There is a gap in a small spur gear train, and this part bridges it. On one side is a 20-tooth stainless pinion, 14.5 mm away; on the other a 60-tooth aluminium gear, 24.5 mm away. Both are module 0.5 with a 20° pressure angle.

Heights are from the metal plate under the gears. The mating teeth lie from 2.5 to 5.5 mm. A plastic boss 6 mm across faces the gear at 5.7 mm. Between plate and boss stands a fixed steel pin, 3 mm in diameter, on which the part turns.

It runs at about 63 rpm in either direction, greased, in a closed case. Peak tooth load is 17 N at each mesh, 35 N on the pin. The robot is light and hand-carried, so grams count. Ninety a year.

The two centre distances fix the tooth count: 2 x 24.5 / 0.5 − 60 = 38, which also suits the pinion. What remains is how it runs on its pin.

Brass C360 runs on a greased steel pin without a separate bush, and it hobs cleanly. The 3.05 mm bore is 5.3 mm long, so 35 N presses on it with only about 2.2 MPa. At 17 N the teeth, 3 mm wide, see about 29 MPa.

A hub 6 mm across and 2.3 mm long reaches down towards the plate and holds the teeth level with their mates. That leaves 0.4 mm of end play in all. Teeth are thinned by 0.08 mm for backlash.

Brass is heavy, so six 4 mm holes on an 11.5 mm circle lighten the web. They leave 1.1 mm of metal under the tooth roots.

CAD program (build123d, mm):

```python
"""Idler, drawn upside down: z = 0 is the toothed face next to the boss, and the hub points up, towards the plate."""

from math import acos, cos, degrees, pi, radians, sin, tan
from build123d import *

LEAD_IN = 0.4
MODULE, BACKLASH = 0.5, 0.08
IDLER_Z = 38
GEAR_W = 3
GEAR_HUB_L = 3.6
IDLER_HUB = (6, 2.3)
IDLER_HOLES = (6, 4, 11.5)
IDLER_BORE = 3.05  # runs on the 3 mm pin
CUT = Mode.SUBTRACT
UP = (Align.CENTER, Align.CENTER, Align.MIN)


def polar(r, angle):
    return r * cos(radians(angle)), r * sin(radians(angle))


def turned(profile):
    """The solid of revolution about z of a half section (radius, z)."""
    with BuildPart() as piece:
        with BuildSketch(Plane.XZ):
            Polygon(*profile, align=None)
        revolve(axis=Axis.Z)
    return piece.part


def bore(d, depth, lead=LEAD_IN, both=False):
    """A hole from z = 0 down, with a lead-in at its mouth or at both ends."""
    far_end = [(d / 2 + lead, -depth), (d / 2, lead - depth)] if both else [(d / 2, -depth)]
    return turned([(0, 0), (0, -depth), *far_end, (d / 2, -lead), (d / 2 + lead, 0)])


def cross_hole(d, z, reach):
    """A hole from +x to the axis, cut in the piece in hand."""
    with Locations(Location((0, 0, z), (0, 90, 0))):
        Cylinder(d / 2, reach, align=UP, mode=CUT)


GEAR_SET = GEAR_W + GEAR_HUB_L / 2  # height of a set screw, which the idler does not have


def gear_outline(teeth):
    """Involute teeth of 20 degrees, the first on +x."""
    pitch_r, pressure = MODULE * teeth / 2, radians(20)
    base, root, tip = pitch_r * cos(pressure), pitch_r - 1.25 * MODULE, pitch_r + MODULE

    def half_angle(r):
        rolled = acos(min(base / r, 1))
        return degrees((pi * MODULE / 2 - BACKLASH) / (2 * pitch_r) + tan(pressure) - pressure - tan(rolled) + rolled)

    radii, edges = (root, pitch_r, tip), []
    for k in range(teeth):
        at = 360 * k / teeth
        rising = [polar(r, at - half_angle(r)) for r in radii]
        falling = [polar(r, at + half_angle(r)) for r in radii[::-1]]
        edges += [Edge.make_three_point_arc(*rising), Edge.make_line(rising[-1], falling[0]), Edge.make_three_point_arc(*falling),
                  Edge.make_line(falling[-1], polar(root, at + 360 / teeth - half_angle(root)))]
    return Face(Wire(edges))


teeth = IDLER_Z
hub = IDLER_HUB
hole = IDLER_BORE
screw = None
lightened = IDLER_HOLES

with BuildPart() as wheel:
    extrude(gear_outline(teeth), GEAR_W, dir=(0, 0, 1))
    Cylinder(hub[0] / 2, GEAR_W + hub[1], align=UP)
    with Locations((0, 0, GEAR_W + hub[1])):
        add(bore(hole, GEAR_W + hub[1], 0.3), mode=CUT)
    if screw:
        cross_hole(screw, GEAR_SET, hub[0] / 2)
    if lightened:
        count, d, circle = lightened
        with PolarLocations(circle / 2, count):
            Hole(d / 2)

result = wheel.part
```
